Job: seal a connector panel against a column, in air full of grinding dust. The panel is 130 x 300 mm with 8 mm corners and sits upright on a flat steel face.

All positions are from the panel's middle. Behind it the column has two round openings on the centre line: 80 mm across at 55 mm below, and 50 mm across at 85 mm above. On the panel's back, screw ends and an earth screw stand slightly proud, up to 37 mm from the centre line and from 122 mm below to 12 mm above the middle. A 27 mm nut sits 85 mm above it. None of these may press on the seal.

Four M6 screws hold the panel at 53 mm to each side and 138 mm up and down. Sleeves of 10 mm diameter on them keep the gap at 4 mm. We need 40 a year.

A frame does this better than a full sheet with many cut-outs. One large opening clears both column holes and everything that stands proud on the panel's back.

The opening is 86 x 264 mm with 8 mm corners. It passes the 80 mm column hole with 3 mm to spare on each side, and the earth screw by 6 mm. The frame is 22 mm wide along the sides and 18 mm at the ends, and its outside matches the panel, 130 x 300 mm.

Four 10 mm holes take the sleeves, which also locate the floppy frame during fitting. They lie in the corners, where foam remains all round them, so dust can't follow a screw inward.

The material is closed-cell foam, 6 mm thick. In the 4 mm gap it is squeezed by a third. It is laser-cut, so there is no die to pay for.

CAD program (FreeCAD, mm):

```python
"""Panel gasket."""

import FreeCAD as App
import Part
from FreeCAD import Vector

GASKET_THICK = 6
GASKET_SLEEVE = 10
PANEL_LENGTH, PANEL_WIDTH = 130, 300
PANEL_BOLTS = (106, 276)


def grid(along, across, x=0, y=0):
    return [(x + i * along / 2, y + j * across / 2) for i in (-1, 1) for j in (-1, 1)]


def blank(length, width, thick, corner, holes=()):
    """A rectangular plate with round corners and cut holes, given as (diameter, points)."""
    plate = Part.makeBox(length, width, thick, Vector(-length / 2, -width / 2, 0))
    upright = [e for e in plate.Edges if e.BoundBox.ZLength > thick / 2]
    plate = plate.makeFillet(corner, upright)
    for diameter, points in holes:
        for x, y in points:
            plate = plate.cut(Part.makeCylinder(diameter / 2, thick, Vector(x, y, 0)))
    return plate


def make_panel_gasket():
    gasket = blank(PANEL_LENGTH, PANEL_WIDTH, GASKET_THICK, 8, [(GASKET_SLEEVE, grid(*PANEL_BOLTS))])
    return gasket.cut(blank(PANEL_LENGTH - 44, PANEL_WIDTH - 36, GASKET_THICK, 8))


result = make_panel_gasket()
Part.show(result)
```
